- Houses the eight-key pad of a workshop machine, thumbed with greasy gloves. Datum: the middle of the key plate's front face.
- Into its front goes a stack of circuit board, rubber mat and key plate, 5.6 mm thick in all and to end flush. Its outline is a trapezium, 115 mm wide at the top, 75 at the bottom and 117 high, with 8 mm corners.
- The stack has holes for M3 screws at x ±47, y 49 and x ±29, y -50.
- Behind is a steel mounting plate of the same outline, 3 mm thick, with M3 threads in line with those holes. It has a 20 mm hole in the middle for the lead, and a spare 8 mm hole 18 mm below that.
- The lead's connector needs 15 mm behind the board.
- Thumb pressure: 50 N on any key.
- The front should frame the keys and leave no sharp edge.
- 2,000 a year.

At 2,000 a year a mould pays for a shape like this, and ABS stands up to knocks and gloves. The housing is a deep tub with a wide rim round its mouth, 142 x 146 mm over all and 26 mm deep.

Four hollow posts rise 17.9 mm from the tub's floor and carry the board. That leaves more than the 15 mm the connector needs and brings the key plate flush with the rim. Long M3 screws pass through stack, posts and floor into the steel plate behind. Each clamps everything at once, and thumb pressure goes down the posts to steel.

The rim is a 2.5 mm skin with a shallow skirt, open at the back, so there is no thick section to sink. Its front edge is rounded to 2.5 mm. The walls draft 1.5 to 2 degrees, and the posts and their holes taper too, so the mould opens in one straight pull.

The lead comes in through a 20 mm hole in the floor. The sprue is at the back of the tub, where its scar can stand in the mounting plate's spare hole.

The part in CadQuery (millimetres):

```python
"""Keypad housing."""

import cadquery as cq

MEDIUM = 3
CLEAR = {3: 3.4, 4: 4.5, 5: 5.5, 6: 6.6, 8: 9, 10: 11}
BOARD = 1.6
BEZEL, BEZEL_RADIUS = [(-75, 73), (-50, -73), (50, -73), (75, 73)], 22
KEY_FIELD, KEY_FIELD_RADIUS = [(-57.5, 58), (-37.5, -59), (37.5, -59), (57.5, 58)], 8
KEY_SCREWS = [(-47, 49), (47, 49), (-29, -50), (29, -50)]
KEYPAD_DEPTH = 26
KEYPAD_WALL = 2.5
MAT = 1
CABLE_HOLE = 20


def prism(corners, radius, start, end, taper, grow=0):
    """A tapered prism through corners (x, y), rounded to radius and then grown."""
    return (
        cq.Workplane("XY", origin=(0, 0, start))
        .polyline(corners)
        .close()
        .offset2D(-radius)
        .offset2D(radius + grow)
        .extrude(end - start, taper=taper)
    )


def cones(r1, r2, start, height):
    """A cone on each of the key screws."""
    cone = cq.Solid.makeCone(r1, r2, height)
    return (
        cq.Workplane("XY", origin=(0, 0, start))
        .pushPoints(KEY_SCREWS)
        .eachpoint(lambda loc: cone.moved(loc), useLocalCoordinates=True)
    )


def keypad_core():
    """The room behind the keypad's bezel."""
    return prism(BEZEL, BEZEL_RADIUS, -9, -KEYPAD_WALL, 2, grow=-KEYPAD_WALL)


def keypad_tub():
    return prism(KEY_FIELD, KEY_FIELD_RADIUS, 0, -KEYPAD_DEPTH, 1.5, grow=1 + KEYPAD_WALL)


floor, seat = KEYPAD_WALL - KEYPAD_DEPTH, -MEDIUM - MAT - BOARD
housing = (
    prism(BEZEL, BEZEL_RADIUS, -8, 0, 2)
    .faces(">Z")
    .edges()
    .fillet(2.5)
    .cut(keypad_core())
    .union(keypad_tub())
    .cut(prism(KEY_FIELD, KEY_FIELD_RADIUS, 0, floor, 1.5, grow=0.6))
    .union(cones(4, 3.6, floor, seat - floor))
    .cut(cones(CLEAR[3] / 2, CLEAR[3] / 2 + 0.3, -KEYPAD_DEPTH, KEYPAD_DEPTH))
    .cut(cq.Workplane("XY").circle(CABLE_HOLE / 2).extrude(-KEYPAD_DEPTH))
)

result = housing
```
